- Carries the lift of a grinding head beside a leaning glass wall; 40 a year.
- Datum: the line on which the glass stands, and the column's own centreline.
- Left face: welded seats for two rails, reaching 83 either side of the centreline and from 190 below to 2,740 above datum.
- The lift belt's pulleys, 83 over their flanges, turn at 238 below and 2,812 above datum and reach 23 in under and over the column.
- A foot, its top 285 below datum, holds it by two cheeks 12 thick, welded to its front and rear faces up to 20 below datum. Plates 84 wide stand 40 deep inside both its ends, welded in, and carry the belt's pulleys. A tie to the machine frame meets the right face at 2,650.
- Right face, 55 in front of the centreline: a cable arm at 1,300, and cable guards at 110, 635, 1,160, 1,440, 1,965 and 2,490.
- The head presses on the glass with 80 N; the column may give 0.05 mm between foot and tie.

Stiffness towards the glass decides the section, and the rail seats decide its depth. A 100 x 200 x 8 hollow section with corners of 16, as drawn, has a flat 84 either side of its centreline, just enough for seats that reach 83. Cold-formed tube of this wall may come with corners of up to 24. The flat then ends at 76, and a seat's outer edge stands 1 off the tube, a gap that its weld must fill.

Set with its 200 depth square to the glass, it has a second moment of 2.1 x 10⁷ mm⁴. With 80 N midway between foot and tie, 2,935 apart, it bends about 0.01 mm.

It runs from 190 below to 2,760 above datum: the full length of the seats, yet 6 clear of the lower pulley's flange and 10 of the upper one's.

S235 is chosen because seats, cheeks, end plates and tie are all welded on. It is sawn to length and drilled in a jig only after welding. Eight M5 threads go straight into the 8 mm wall of the right face: two for the cable arm, six for the guards.

The model, in CadQuery:

```python
"""Column."""

import cadquery as cq

SIDES = (-1, 1)
COLUMN = (100, 200, 8)
COLUMN_N = -325
COLUMN_BOTTOM = -190
COLUMN_TOP = 2760
CHAIN_V = 1300
CHAIN_GUIDE_V = (10, 1340)
CHAIN_GUIDE_SCREWS = (100, 625, 1150)


def tube(section, z0, z1):
    """A hollow section along Z."""
    w, h, wall = section
    plane = cq.Workplane("XY", origin=(0, 0, z0))
    outer = plane.rect(w, h).extrude(z1 - z0).edges("|Z").fillet(2 * wall)
    inner = plane.rect(w - 2 * wall, h - 2 * wall).extrude(z1 - z0).edges("|Z").fillet(wall)
    return outer.cut(inner)


ANCHOR_SCREW = 15
CHAIN_ARM_N = COLUMN_N - COLUMN[1] / 2 + 45

w, _, wall = COLUMN
heights = [v + z for v in CHAIN_GUIDE_V for z in CHAIN_GUIDE_SCREWS]
screws = (
    cq.Workplane("YZ", origin=(w / 2, 0, 0))
    .pushPoints(
        [(CHAIN_ARM_N - COLUMN_N + s * ANCHOR_SCREW, CHAIN_V) for s in SIDES]
        + [(CHAIN_ARM_N - COLUMN_N, v) for v in heights]
    )
    .circle(5 / 2)
    .extrude(-wall)
)
column = tube(COLUMN, COLUMN_BOTTOM, COLUMN_TOP).cut(screws)

result = column
```
